After a batch, a blower cools the furnace's retort from outside. Twelve of these pieces lie in a ring at the foot of the heating chamber and must spread the air evenly round it. Heights are from the fibre board below, radii from the furnace's axis.
- Inner neighbour: hearth bricks, to radius 480 mm.
- Outer neighbour: the wall's first course, a twelve-sided ring whose flat faces stand 655 mm from the axis, one to each piece. Joints are 2 mm of mortar.
- Air: 900 m³/h. It enters through one wall brick by an opening 100 mm wide that starts 79 mm up and runs to that brick's top, 182 mm up. The wall's next course is turned by half a brick, so its face lies up to 23 mm further back over the opening.
- It must rise between the retort, radius 558 mm, and the heater's pins, whose heads start at radius 628 mm.
- Heater ribbon at 750 °C hangs 193 mm up, so stay below it.
- 300 pieces a year.

Air that comes in at one point has to leave all round. So the pieces form a ring duct with small nozzles on top. They are light firebrick, which stands the heat and can be sawn and drilled.

Each piece has a slot sawn along its flat back, 128 mm deep and 75 mm high, starting 79 mm up. The wall's flat face closes it, except at the air's inlet. There the opening runs on up behind this brick, and the next course's face lies further back, which leaves a hole of about 1,800 mm² straight up into the heating chamber, as much as 3.7 nozzles. So a firebrick strip 98 mm wide, 28 mm high and 50 mm deep closes the top of the opening, from 154 to 182 mm up. It is cemented in against this brick's back before the next course is laid. It weighs about 0.1 kg, which the mortar at its sides and front holds easily. Each furnace needs one, and the program builds it as a separate piece, `inlet_strip`. 

Two 25 mm nozzles go up from the slot, which makes 24 in the ring, 15° apart. At radius 590 mm, each jet passes 20 mm outside the retort and at least 25 mm inside the pins.

The air parts both ways round the duct: 0.125 m³/s / (0.128 × 0.075 m²) = 13 m/s. In the nozzles, with that strip in place, it reaches 0.25 / (24 × 0.000491) = 21 m/s. The nozzles are the narrower passage, which helps to share the air.

The brick is 182 mm high, 11 mm under the ribbon, with 28 mm over the slot.

CAD program (CadQuery, mm):

```python
"""Air brick. With the wall's first course, twelve make a ring duct, whose nozzles blow the cooling air up all round the retort."""

import math

import cadquery as cq

T8 = 7.94
BASE_H = 100
SHELL_Z = BASE_H + T8
INLET_Z = 287
INLET_SIDE = 100
MORTAR, BRICKS = 2, 12
BRICK_ANGLE = 360 / BRICKS
HOT_FACE_R = 655
WALL_R = 770
BOARD_T = 50
COURSE_H = 184
BRICK_H, LINING_Z = COURSE_H - MORTAR, SHELL_Z + BOARD_T
HEARTH_R, AIR_RING_R, AIR_RING_H, AIR_NOZZLE_D, AIR_NOZZLE_R, AIR_NOZZLE_Y = 480, 525, 75, 25, 585, 77
INLET_STRIP_DEPTH = 50

AIR_FLOOR = INLET_Z - INLET_SIDE / 2 - LINING_Z
AIR_NOZZLES = [(AIR_NOZZLE_R, side * AIR_NOZZLE_Y) for side in (-1, 1)]

# A block of a ring about +x, less its mortar joints
half_angle = math.radians(BRICK_ANGLE / 2)
apex = MORTAR / 2 / math.sin(half_angle)
outer = HOT_FACE_R - MORTAR
half_width = (outer - apex) * math.tan(half_angle)

brick = (
    cq.Workplane("XY")
    .polyline([(apex, 0), (outer, -half_width), (outer, half_width)])
    .close()
    .extrude(BRICK_H)
    .cut(cq.Workplane("XY").circle(HEARTH_R + MORTAR).extrude(BRICK_H))
)

duct = cq.Workplane("XY", origin=(AIR_RING_R, 0, AIR_FLOOR)).box(
    WALL_R, WALL_R, AIR_RING_H, centered=(False, True, False)
)
nozzles = (
    cq.Workplane("XY", origin=(0, 0, AIR_FLOOR))
    .pushPoints(AIR_NOZZLES)
    .circle(AIR_NOZZLE_D / 2)
    .extrude(COURSE_H)
)

# A separate piece, one a furnace: cemented into the top of the wall's air inlet, behind the brick there
inlet_strip = cq.Workplane("XY", origin=(HOT_FACE_R, 0, AIR_FLOOR + AIR_RING_H)).box(
    INLET_STRIP_DEPTH, INLET_SIDE - MORTAR, BRICK_H - AIR_FLOOR - AIR_RING_H, centered=(False, True, False)
)

result = brick.cut(duct).cut(nozzles)
```
